The servo motor's flange has four 5.5 mm holes and is 7 mm thick, but the housing behind it only has room for M4 screws. Each screw must sit centred in its hole, and its 7 mm head must not sink into the flange's edge. Please design the small part that goes between.

The screws are tightened to 2 Nm, about 2.5 kN of pull, and are undone whenever a motor is changed. The part goes in by hand from the head's side, and must not bottom on whatever lies behind the flange. It lives outside the housing, in ordinary workshop air. 3,200 a year.

This is a flanged bush, turned and drilled from free-cutting steel bar, then zinc-plated because it sits in the open.

Its body is 5.3 mm across with a 4.2 mm bore. That leaves 0.2 mm of play at the hole and 0.2 mm at the screw, so it slips in by hand yet keeps the screw near the middle. It is 3.8 mm long, a little over half the flange's 7 mm, so it cannot bottom.

The bush's own flange is 7.8 mm across and 0.7 thick. A bare 7 mm head over a 5.5 mm hole bears on 14.7 mm², which is 170 MPa at 2.5 kN. The wider flange bears on 24 mm² and brings that down to 104 MPa.

A 0.3 mm chamfer on the body's end leads it into the hole, and another at the bore's mouth clears the fillet under the screw's head.

The part in FreeCAD (millimetres):

```python
"""Reducing bush. Z = 0 bears on the motor's flange."""

import FreeCAD as App
import Part
from FreeCAD import Vector

BUSH_D = 5.3  # fits the 5.5 holes of the motor's flange
BUSH_L = 3.8
BUSH_FLANGE_D = 7.8
BUSH_FLANGE_T = 0.7
BUSH_BORE = 4.2
BUSH_LEAD = 0.3


def circles_at(part, z, d):
    return [
        e
        for e in part.Edges
        if isinstance(e.Curve, Part.Circle)
        and abs(e.Curve.Center.z - z) < 1e-6
        and abs(e.Curve.Radius - d / 2) < 1e-6
    ]


bush = Part.makeCylinder(BUSH_D / 2, BUSH_L)
bush = bush.makeChamfer(BUSH_LEAD, circles_at(bush, BUSH_L, BUSH_D))
flange = Part.makeCylinder(BUSH_FLANGE_D / 2, BUSH_FLANGE_T, Vector(0, 0, -BUSH_FLANGE_T))
bush = bush.fuse(flange).removeSplitter()
bore = Part.makeCylinder(BUSH_BORE / 2, BUSH_L + BUSH_FLANGE_T + 2, Vector(0, 0, -BUSH_FLANGE_T - 1))
bush = bush.cut(bore)
bush = bush.makeChamfer(BUSH_LEAD, circles_at(bush, -BUSH_FLANGE_T, BUSH_BORE))

result = bush
Part.show(result)
```
